This part shuts the oil side of a spring-loaded pressure compensator that hangs in sea water. Its datum is the housing's flange face, 120 mm across, with eight 4.5 mm holes on a 110 mm circle for M4 screws. Inside the flange lies a recess of 98 mm diameter, 5 mm deep. The diaphragm rests in it with a 1 mm web, a ring open to the oil inside 82 mm, and, at 93.2 mm mean diameter, a 4 mm bead that must be squeezed to 3.2 mm to seal. Oil inside reaches 1 bar above the sea at most. Up to three hoses with M5 ends (plugs shut the spare ports), an M5 bleed screw, an M5 relief valve and an M8 fill coupling connect here; the axis lies level, so air gathers at the top. Each vehicle has five, thirty a year in all.

The bead's squeeze must not depend on how hard the screws are pulled. The cap therefore lands on the flange, and a stepped nose reaches into the recess. Its centre goes 4 mm deep and meets the web; the step round it stops 1.8 mm deep, which leaves the bead 5 − 1.8 = 3.2 mm. A pilot of 97.7 mm centres the cap with 0.15 mm of play all round.

One bar on the bead's circle gives about 680 N, or 85 N per screw. Strength is thus no issue; the cap is 16 mm thick at its ports, which gives the M8 and M5 fittings full thread.

The bleed and relief ports lie 38 mm either side of the centre. Mounted one above the other, the upper one lets the air out. Hose ports lie on a 50 mm circle, and the fill coupling is central. It is turned from 6061-T6 bar and anodised. Its screws and fittings are stainless, and the plastic housing parts it from the vehicle's anodes, so without an anode of its own sea water would pit it wherever the anodising is scratched. A zinc button anode therefore screws into the outer face at 240° on the hose ports' circle, where no port stands. Its M4 thread is 6.5 mm deep, for a 5 mm stud, and is tapped after anodising, so that the stud touches bare metal. The hole is blind: its drill's point stops 7.1 mm short of the inner face, and no oil can leak there.

The model, in CadQuery:

```python
"""Compensator cap. z = 0 on the diaphragm's 1 mm web."""

import math
import cadquery as cq

SIDES = (-1, 1)  # either side of the centre
CLEARANCE = {3: 3.4, 4: 4.5, 5: 5.5, 6: 6.6, 8: 9, 10: 11}
COMP_CAP = 16
COMP_FLANGE_R = 60
COMP_RECESS = 5
COMP_SCREW_R = 55
BEAD_GROOVE = (44.2, 49)
BEAD_ROOM = 3.2
COMP_PORT_R = 25
ANODE_STUD = 5
CHAMFER = 0.5


def polar(r, angle):
    return r * math.cos(math.radians(angle)), r * math.sin(math.radians(angle))


COMP_PORTS = [polar(COMP_PORT_R, angle) for angle in (60, 120, 300)]
COMP_RIM_PORTS = [(s * 38, 0) for s in SIDES]  # the upper one bleeds, the lower one has the relief valve
COMP_ANODE = (*polar(COMP_PORT_R, 240), COMP_CAP)  # the free place on the hose ports' circle

lip, pilot, land = BEAD_GROOVE[0], BEAD_GROOVE[1] - 0.15, COMP_RECESS - 1
cap = (
    cq.Workplane("XZ")
    .polyline([
        (0, 0),
        (lip - CHAMFER, 0),
        (lip, CHAMFER),
        (lip, BEAD_ROOM - 1),
        (pilot, BEAD_ROOM - 1),
        (pilot, land),
        (COMP_FLANGE_R, land),
        (COMP_FLANGE_R, COMP_CAP - CHAMFER),
        (COMP_FLANGE_R - CHAMFER, COMP_CAP),
        (0, COMP_CAP),
    ])
    .close()
    .revolve(360, (0, 0), (0, 1))
)
cap = (
    cap.faces(">Z")
    .workplane(origin=(0, 0, 0))
    .polarArray(COMP_SCREW_R, 22.5, 360, 8)
    .hole(CLEARANCE[4])
    .pushPoints(COMP_PORTS + COMP_RIM_PORTS)
    .hole(5)  # M5 oil ports
    .pushPoints([(0, 0)])
    .hole(8)  # M8, for the fill coupling
)

# M4, tapped after anodising, for the zinc anode
tap_r, drill_r = 4 / 2, 3.3 / 2
tap_depth, drill_depth = ANODE_STUD + 1.5, ANODE_STUD + 2.9
anode_hole = (
    cq.Workplane("XZ", origin=COMP_ANODE)
    .polyline([
        (0, 0),
        (tap_r, 0),
        (tap_r, -tap_depth),
        (drill_r, -tap_depth),
        (drill_r, -drill_depth),
        (0, -drill_depth - 0.3 * 3.3),  # the drill's point
    ])
    .close()
    .revolve(360, (0, 0), (0, 1))
)

result = cap.cut(anode_hole)
```
